- Leads liquid refrigerant, about 10 g/s of R134a, from a condenser to a filter drier.
- Datum: x from the case's middle, z upwards. Both ends lie in one plane, y 160.2.
- Start: a brazing socket for 7.94 mm tube, 8 mm deep, facing left, with its stop at x -178, z 485.15.
- End: a socket for the same tube facing up at x -150, with its mouth at z 412; the tube goes 8 mm in, to z 404.
- In the way: the condenser's end plate, at x -176 to -175, which reaches down to z 462. The case's side wall is at x -222.
- Test pressure 30 bar. The compressor shakes the circuit at 48 Hz, so nothing may touch.
- Outdoor air; 3,000 a year; joined by torch.

The end plate stands between the two sockets, so the pipe goes round its lower edge: out to x -213, down to z 438, back in to x -150 and down into the drier. That leaves 5 mm to the side wall and 20 mm under the plate.

All three bends lie in one plane and have the same 16 mm radius, about twice the diameter, so one mandrel tool makes them; the tube is turned over once, for the last bend. At both ends at least 10 mm of straight tube stays outside the socket, which keeps the bend clear of the joint.

I use soft copper, 7.94 x 0.7 mm, which fits both sockets and brazes copper to copper. At 30 bar the hoop stress is 3.0 x 6.54 / (2 x 0.7) = 14 MPa. A bend thins the outer wall by about a fifth, which gives some 18 MPa, still low for soft copper. Through the 6.5 mm bore the liquid moves at about 0.3 m/s.

CAD program (CadQuery, mm):

```python
"""Liquid pipe."""

from math import radians, sin
import cadquery as cq

DEPTH = 200
SHEET = 1.0
REAR = DEPTH - SHEET
COIL_SEAL = 4
FOAM_SQUEEZE = 0.3
TUBE = 7.94
TUBE_PITCH = 25.4
ROW_PITCH = TUBE_PITCH * sin(radians(60))
COIL_DEPTH = 44
FIN_PITCH = 2
PACK_FINS = 25
PACKS = 7
COIL_LENGTH = PACKS * PACK_FINS * FIN_PITCH
TUBE_STUB = 11
SOCKET = 8
COIL_LIP = 3
CONDENSER_TUBES = 22
CONDENSER_AT = (-COIL_LENGTH / 2, REAR - COIL_SEAL * (1 - FOAM_SQUEEZE) - COIL_LIP - COIL_DEPTH, 618.5)
WALL = 0.7
BEND = 16
RISER_X = -213
DRIER_X = -150
DRIER_TOP = 412
LIQUID_Z = 438

# The stop in the socket of the condenser's lowest tube, in the front row
LIQUID_END = (
    CONDENSER_AT[0] + SOCKET - TUBE_STUB,
    CONDENSER_AT[1] + (COIL_DEPTH - ROW_PITCH) / 2,
    CONDENSER_AT[2] - (CONDENSER_TUBES - 1) / 2 * TUBE_PITCH / 2,
)
DRIER_Y = LIQUID_END[1]

LIQUID_RUN = (
    cq.Workplane("XZ", origin=(0, DRIER_Y, 0))
    .moveTo(LIQUID_END[0], LIQUID_END[2])
    .hLineTo(RISER_X + BEND)
    .tangentArcPoint((-BEND, -BEND))
    .vLineTo(LIQUID_Z + BEND)
    .tangentArcPoint((BEND, -BEND))
    .hLineTo(DRIER_X - BEND)
    .tangentArcPoint((BEND, -BEND))
    .vLineTo(DRIER_TOP - SOCKET)
    .wire()
)

result = (
    cq.Workplane("ZY", origin=LIQUID_END)
    .circle(TUBE / 2)
    .circle(TUBE / 2 - WALL)
    .sweep(LIQUID_RUN)
)
```
